Keep the spray of a bicycle's rear wheel off its rider. The part should cover the tyre from axle height in front, over the top, to at least 150 mm behind the axle.

Everything is measured from the axle's working position, with angles from straight back, turning upward. The tyre is 516 mm across and 52 mm wide. Three steel frame tubes lie across the wheel, and their nearest sides are 279 mm from the axle, at 92, 146 and 176 degrees. The first and last have a 3.8 mm hole facing the wheel, for 4.8 mm tapping screws. In front, the frame's stays leave about 61 mm between them, 260 mm from the axle.

To set the chain, the wheel can move up to 13 mm up and back or down and forward, at 45 degrees. It must never touch. The part meets mud, sun and knocks, and we need 20,000 a year.

Polypropylene gives under a knock and can't rust, and 20,000 a year justify an injection mould. Plain polypropylene turns brittle in the sun, so it must be a black grade, stabilised against ultraviolet light. The wall is 2.5 mm throughout.

The top follows a radius of 279 mm, so the guard rests on all three frame tubes. It runs from 184 degrees, just below axle height in front, back to 52 degrees, which is 172 mm behind the axle. There the tail flicks outward and its skirts sweep up to a round end. The main arc covers 132 degrees, less than a half turn, so it can leave the mould in a straight pull.

Across, it is 60 mm wide, just inside the 61 mm between the stays. The skirts are 19 mm deep and end 2 mm outside the tread. Under the crown there are 18.7 mm of air, and about 6 mm remain when the wheel is at the rear end of its travel.

Two 5.2 mm holes, at 92 and 176 degrees, are drilled after moulding and clear the 4.8 mm screws.

CAD program (FreeCAD, mm):

```python
"""Rear mudguard."""

from math import asin, atan2, cos, degrees, pi, radians, sin, sqrt
import FreeCAD as App
import Part
from FreeCAD import Vector


def slant(angle):
    """A direction in the side view: 0 is to the rear, 90 up."""
    return Vector(cos(radians(angle)), 0, sin(radians(angle)))


PITCH = 12.7
LINKS = 92
RING_TEETH = 40
SPROCKET_TEETH = 18
RING_R, SPROCKET_R = (PITCH / 2 / sin(pi / teeth) for teeth in (RING_TEETH, SPROCKET_TEETH))
CHAIN_SPAN = 400
for _ in range(4):  # the axle distance at which the chain is taut
    CHAIN_TAPER = asin((RING_R - SPROCKET_R) / CHAIN_SPAN)
    RING_WRAP, SPROCKET_WRAP = RING_TEETH * (0.5 + CHAIN_TAPER / pi), SPROCKET_TEETH * (0.5 - CHAIN_TAPER / pi)
    CHAIN_RUN = (LINKS - RING_WRAP - SPROCKET_WRAP) / 2
    CHAIN_SPAN = CHAIN_RUN * PITCH / cos(CHAIN_TAPER)
GUARD_WALL = 2.5
REAR_R = 258
MUDGUARD_W, MUDGUARD_H, MUDGUARD_FLICK = 60, 19, (70, 38)
REAR_GUARD_ARC = (52, 184)
BB = Vector(0, 0, 289)
REAR_AXLE = Vector(sqrt(CHAIN_SPAN**2 - (BB.z - REAR_R) ** 2), 0, REAR_R)
CROSS = Vector(386, 0, 554)
CROSS_D = 34
LOOP = Vector(330, 0, 309)
LOOP_R = 42
LOWER_SLOPE = -3
LOOP_FOOT = LOOP + slant(LOWER_SLOPE - 90) * LOOP_R
LOWER_STAY = (LOOP_FOOT - slant(LOWER_SLOPE) * 312, LOOP_FOOT - slant(LOWER_SLOPE) * 55)
REAR_GUARD_R = (CROSS - REAR_AXLE).Length - CROSS_D / 2
BRIDGE_D = 14
ORIGIN, Z_AXIS = Vector(0, 0, 0), Vector(0, 0, 1)


def bridge(start, end):
    """The place in the side view of the tube between two stays, where it touches the rear mudguard."""
    run, off = end - start, start - REAR_AXLE
    mid = -off.dot(run) / run.dot(run)
    return start + run * (mid - sqrt(mid**2 - (off.dot(off) - (REAR_GUARD_R + BRIDGE_D / 2) ** 2) / run.dot(run)))


LOWER_BRIDGE = bridge(*LOWER_STAY)
REAR_GUARD_HOLES = [(degrees(atan2(p.z - REAR_AXLE.z, p.x - REAR_AXLE.x)), 5.2) for p in (CROSS, LOWER_BRIDGE)]


def mudguard_form(radius, arc, inset=0, past=0):
    """All that lies under a mudguard's top, or under a face inset from it, down to its edge; it may run on past the ends.

    The tail end of the arc is on the X axis."""
    half, top, edge = MUDGUARD_W / 2 - inset, radius - inset, radius - MUDGUARD_H - bool(inset)
    (tail, nose), (flick_r, flick) = arc, MUDGUARD_FLICK
    # the skirts are arcs, tangent to the flat top
    skirt_r = ((top - edge) ** 2 + (half - 9) ** 2) / (2 * (top - edge))
    turn = asin((half - 9) / skirt_r) / 2
    mid_x, mid_z = top - skirt_r * (1 - cos(turn)), 9 + skirt_r * sin(turn)
    top_a, top_b = Vector(top, 0, -9), Vector(top, 0, 9)
    edge_a, edge_b = Vector(edge, 0, -half), Vector(edge, 0, half)
    outline = [
        Part.LineSegment(top_a, top_b),
        Part.Arc(top_b, Vector(mid_x, 0, mid_z), edge_b),
        Part.LineSegment(edge_b, edge_a),
        Part.Arc(edge_a, Vector(mid_x, 0, -mid_z), top_a),
    ]
    section = Part.Face(Part.Wire([curve.toShape() for curve in outline]))
    main = section.revolve(ORIGIN, Z_AXIS, nose - tail + past)
    end = section.revolve(Vector(radius + flick_r, 0, 0), Z_AXIS, flick + past)
    return main.fuse(end)


screws = REAR_GUARD_HOLES
radius = REAR_GUARD_R
arc = REAR_GUARD_ARC

tail, (flick_r, flick) = arc[0], MUDGUARD_FLICK

# the skirts sweep up to a round tail
tail_cut = Part.makeBox(60, 30, 2 * MUDGUARD_W, Vector(-60, -30, -MUDGUARD_W))
tail_cut.rotate(ORIGIN, Z_AXIS, -52)
tail_cut.translate(Vector(-flick_r - GUARD_WALL - 1, 0, 0))
tail_cut.rotate(ORIGIN, Z_AXIS, flick)
tail_cut.translate(Vector(radius + flick_r, 0, 0))

result = mudguard_form(radius, arc).cut(mudguard_form(radius, arc, GUARD_WALL, past=2)).cut(tail_cut)
result.rotate(ORIGIN, Z_AXIS, tail)

for angle, d in screws:
    hole = Part.makeCylinder(d / 2, 5, Vector(radius - 4, 0, 0), Vector(1, 0, 0))
    hole.rotate(ORIGIN, Z_AXIS, angle)
    result = result.cut(hole)

result = result.removeSplitter()
Part.show(result)
```
